A braided wire bundle, Ø7.6, leaves a robot joint through the middle and twists by a full turn each way. To spread that twist over enough length, it must be tied down off the axis, and this part gives it the place. Datum is the plane of two M3 posts, 27 mm from the axis at +45° and −45°. The bundle comes up on the axis from a guide that ends 25 mm below that plane. It then bends outward and has to be held on the lower side of the plane, 36 mm from the axis at 0°, lying radially. An ordinary narrow cable tie goes round it. The surrounding casting leaves a radius of 58 mm. The load is only the bundle's twist and tug. Two joints per arm have one: 1,000 a year.

Both posts and the tie point lie in one plane, so a flat piece is enough: 1.5 mm 5052 sheet, cut by laser and not bent.

I make it a V. Two 8 mm strips run from the posts to the tie point, about 25 mm each, and leave the middle open for the bundle to rise and bend. A single strip from one post could swivel as the bundle twists; two posts stop that. Round each 3.4 mm screw hole there are 2.3 mm of metal.

At the tie point the V ends in a Ø16 pad, 44 mm from the axis at its edge and so well inside the casting. Two 3 mm holes, 6 mm apart across the bundle, take the cable tie and pull the bundle flat onto the pad. The pad leaves 3.5 mm outside each hole.

The part in FreeCAD (millimetres):

```python
"""Tie plate. It holds the wire bundle off the joint's axis, so that enough of its length shares the twist of a full turn each way."""

import math
import FreeCAD as App
import Part
from FreeCAD import Vector

CLEAR = {2: 2.4, 2.5: 2.9, 3: 3.4, 4: 4.5, 5: 5.5, 6: 6.6, 8: 9}
AMPLIFIER_SCREWS = (4, 45)
TIE_HOLE_D = 3
TIE_HOLE_PITCH = 6
BRACKET_T = 1.5
TIE_PLATE_REACH = 36
TIE_PLATE_W = 8
TIE_PLATE_END_R = 8
AMPLIFIER_POST_R = 27
AMPLIFIER_M = 3


def polar(r, angle, z=0):
    a = math.radians(angle)
    return Vector(r * math.cos(a), r * math.sin(a), z)


def arm(end, screw):
    """The outline of an arm, counterclockwise from the end's circle around the screw and back: its edges, first and last point."""
    along = (screw - end).normalize()
    side = Vector(-along.y, along.x, 0) * (TIE_PLATE_W / 2)
    root = end + along * math.sqrt(TIE_PLATE_END_R**2 - (TIE_PLATE_W / 2)**2)
    tip = screw + along * (TIE_PLATE_W / 2)
    edges = [
        Part.LineSegment(root - side, screw - side).toShape(),
        Part.Arc(screw - side, tip, screw + side).toShape(),
        Part.LineSegment(screw + side, root + side).toShape(),
    ]
    return edges, root - side, root + side


def tie_holes(place):
    return [place + Vector(0, side * TIE_HOLE_PITCH / 2, 0) for side in (-1, 1)]


def tie_plate_outline():
    left_edges, left_first, left_last = arm(end, left)
    right_edges, right_first, right_last = arm(end, right)
    inner = Part.Arc(left_last, end - Vector(TIE_PLATE_END_R, 0, 0), right_first).toShape()
    outer = Part.Arc(right_last, end + Vector(TIE_PLATE_END_R, 0, 0), left_first).toShape()
    return Part.Face(Part.Wire(left_edges + [inner] + right_edges + [outer]))


end = Vector(TIE_PLATE_REACH, 0, 0)
left, right = (polar(AMPLIFIER_POST_R, side * AMPLIFIER_SCREWS[1]) for side in (1, -1))

plate = tie_plate_outline().extrude(Vector(0, 0, BRACKET_T))
holes = [Part.makeCylinder(CLEAR[AMPLIFIER_M] / 2, BRACKET_T + 2, p - Vector(0, 0, 1)) for p in (left, right)]
holes += [Part.makeCylinder(TIE_HOLE_D / 2, BRACKET_T + 2, p - Vector(0, 0, 1)) for p in tie_holes(end)]

result = plate.cut(holes)
Part.show(result)
```
